- A backup battery pack lies in a well in a robot's fixed base. This piece stops it from rattling; one goes below the pack and one above.
- Pack: 52 mm long, 16 mm wide, 30 mm high and 42 g, with its long edges rounded to 6 mm.
- Well: 36 mm from its flat floor to the flat lid that is screwed down over it.
- The pack is changed every few years by lifting the lid, and the pieces should stay where they are.
- Dry and covered, with some vibration from the robot's motion.
- Needed: 3,000 a year.

The well leaves 36 − 30 = 6 mm, so each pad has 3 mm when the lid is down. I make the pad 4 mm thick. The lid then squeezes it by up to a quarter, which holds a 42 g pack without straining it and takes up small errors in well and pack.

Foam is right for so light a load. It is cut from self-adhesive sheet with a steel-rule die, so one pad stays on the floor and the other on the lid when the pack is changed.

The outline is a plain rectangle of 44 × 14 mm. That is 4 mm short of the pack at each end and 1 mm at each side, so a pad stuck on slightly askew still lies under the pack. With no holes and no handed shape, the same piece serves above and below.

The part in build123d (millimetres):

```python
"""Foam pad."""

import math
from build123d import *

BATTERY_PAD = (44, 14, 4)


def outline(corners, plane=Plane.XY):
    """A face through corners (x, y) or (x, y, radius)."""
    spots, marks = [Vector(c[0], c[1]) for c in corners], []
    for k, corner in enumerate(corners):
        here = spots[k]
        if len(corner) < 3 or not corner[2]:
            marks.append([here])
            continue
        back, ahead = (spots[k - 1] - here).normalized(), (spots[(k + 1) % len(spots)] - here).normalized()
        half = math.acos(back.dot(ahead)) / 2
        run, sag = corner[2] / math.tan(half), corner[2] / math.sin(half) - corner[2]
        marks.append([here + back * run, here + (back + ahead).normalized() * sag, here + ahead * run])
    edges = []
    for mark, following in zip(marks, marks[1:] + marks[:1]):
        if len(mark) == 3:
            edges.append(Edge.make_three_point_arc(*mark))
        if (following[0] - mark[-1]).length > 1e-6:
            edges.append(Edge.make_line(mark[-1], following[0]))
    face = Face(Wire(edges))
    return (face if face.normal_at().Z > 0 else outline(corners[::-1])).moved(plane.location)


def span(x0, x1, y0, y1, radius=0):
    return [(x0, y0, radius), (x1, y0, radius), (x1, y1, radius), (x0, y1, radius)]


def oblong(width, height, radius=0):
    return span(-width / 2, width / 2, -height / 2, height / 2, radius)


def prism(corners, plane, height, mode=Mode.ADD):
    extrude(outline(corners, plane), height, mode=mode)


with BuildPart() as pad:
    prism(oblong(*BATTERY_PAD[:2]), Plane.XY, BATTERY_PAD[2])

result = pad.part
```
